- Hull-side wall of a rubber track's frame; holds the inner ends of the roller axles. Twenty a year.
- Datum: ground under the front roller's axle; distances run rearward, then up.
- M10 axle ends at (0, 64), at fourteen points from (66, 57) every 62 mm, and at (444, 243).
- The track's inner surface runs 28 mm above ground. The rollers have a radius of 29 mm, the front one 36 mm.
- Idler wheels, radius 73 mm, at (-18, 177). Sprocket at (965, 178), tip radius 100 mm.
- Four cross walls, 8 mm thick, meet the plate at 146, 252, 380 and 780 mm, with tabs 50 mm high centred at height 157.
- Six round steel spacers, 30 mm across, stay on it for good, at 124, 418 and 616 mm, heights 152 and 205.
- Worst load: 1.8 kN at one axle end, when the machine rides over an edge.
- Mud, chips and water.

This is a flat plate with many holes in exact places, so I laser-cut it from 6 mm S235. At the worst axle end the pressure in the hole is 1,800 / (10 × 6) = 30 N/mm², which the plate bears easily. The axle holes are 10.3 mm.

Round each axle the plate ends in a lobe of 21 mm radius. That is at least 8 mm inside the roller's rim, so the rubber never touches steel. Between the lobes the edge rises to 62 mm above ground.

The front is cut out at 78 mm radius, 5 mm clear of the idler. Above the last rollers the rear edge stands at 839 mm, 26 mm short of the sprocket's tips.

Four slots of 8.4 x 50.3 mm take the cross walls' tabs. They set the walls in place for welding, so these need little fixturing. Nothing in the plate places the six spacers, so a jig must hold those while they are welded on.

CAD program (CadQuery, mm):

```python
"""Inner plate. X runs rearward and Y up from the ground (y and z in the names); the front roller's axle lies at X = -184."""

import cadquery as cq

BELT_T = 13
LUG_HIGH = 15
ROLLER_R, ROLLER_PITCH, ROLLER_COUNT, ROLLER_START = 29, 62, 15, -180
ROLLER_Z = BELT_T + LUG_HIGH + ROLLER_R
LEAD_ROLLER = (-184, BELT_T + LUG_HIGH + 36)
ROAD_ROLLERS = [(ROLLER_START + k * ROLLER_PITCH, ROLLER_Z) for k in range(1, ROLLER_COUNT)]
TOP_ROLLER = (260, 243)
IDLER = (-202, 177, 73)
ROLLERS = [*ROAD_ROLLERS, TOP_ROLLER]
PLATE_T = 6
PLATE_TOP, PLATE_REAR, PLATE_SKIRT, LOBE_R = (244, 226), 655, 62, 21
AXLE_THREAD = 10
BULKHEAD_T, BULKHEAD_Z, BULKHEAD_TAB = 8, (94, 220), 50  # the tab stands in a slot of the inner plate, and sets the bulkhead for welding
GUIDE_Y, ANCHOR_Y, TAIL_Y = (-34, 72), 200, 600  # bulkheads


def track_plate():
    """The plate's outline, with its lobes and the cut-out for the idler."""
    last = ROAD_ROLLERS[-1][0]
    outline = [
        (LEAD_ROLLER[0], PLATE_SKIRT),
        (last, PLATE_SKIRT),
        (last, ROLLER_Z + LOBE_R),
        (PLATE_REAR, ROLLER_Z + LOBE_R + 6),
        (PLATE_REAR, PLATE_TOP[1]),
        (IDLER[0] + 30, PLATE_TOP[0]),
        (IDLER[0] + 30, IDLER[1]),
        (LEAD_ROLLER[0] - LOBE_R + 6, IDLER[1] - IDLER[2]),
        (LEAD_ROLLER[0] - LOBE_R + 2, LEAD_ROLLER[1]),
    ]
    lobes = cq.Workplane("XY").pushPoints([LEAD_ROLLER, *ROLLERS]).circle(LOBE_R).extrude(PLATE_T)
    idler = cq.Workplane("XY").center(*IDLER[:2]).circle(IDLER[2] + 5).extrude(PLATE_T)
    return cq.Workplane("XY").polyline(outline).close().extrude(PLATE_T).union(lobes).cut(idler)


result = (
    track_plate()
    .faces(">Z")
    .workplane(origin=(0, 0, PLATE_T))
    .pushPoints([LEAD_ROLLER, *ROLLERS])
    .hole(AXLE_THREAD + 0.3)
    .pushPoints([(y - BULKHEAD_T / 2, sum(BULKHEAD_Z) / 2) for y in (*GUIDE_Y, ANCHOR_Y, TAIL_Y)])
    .rect(BULKHEAD_T + 0.4, BULKHEAD_TAB + 0.3)
    .cutThruAll()
)
```
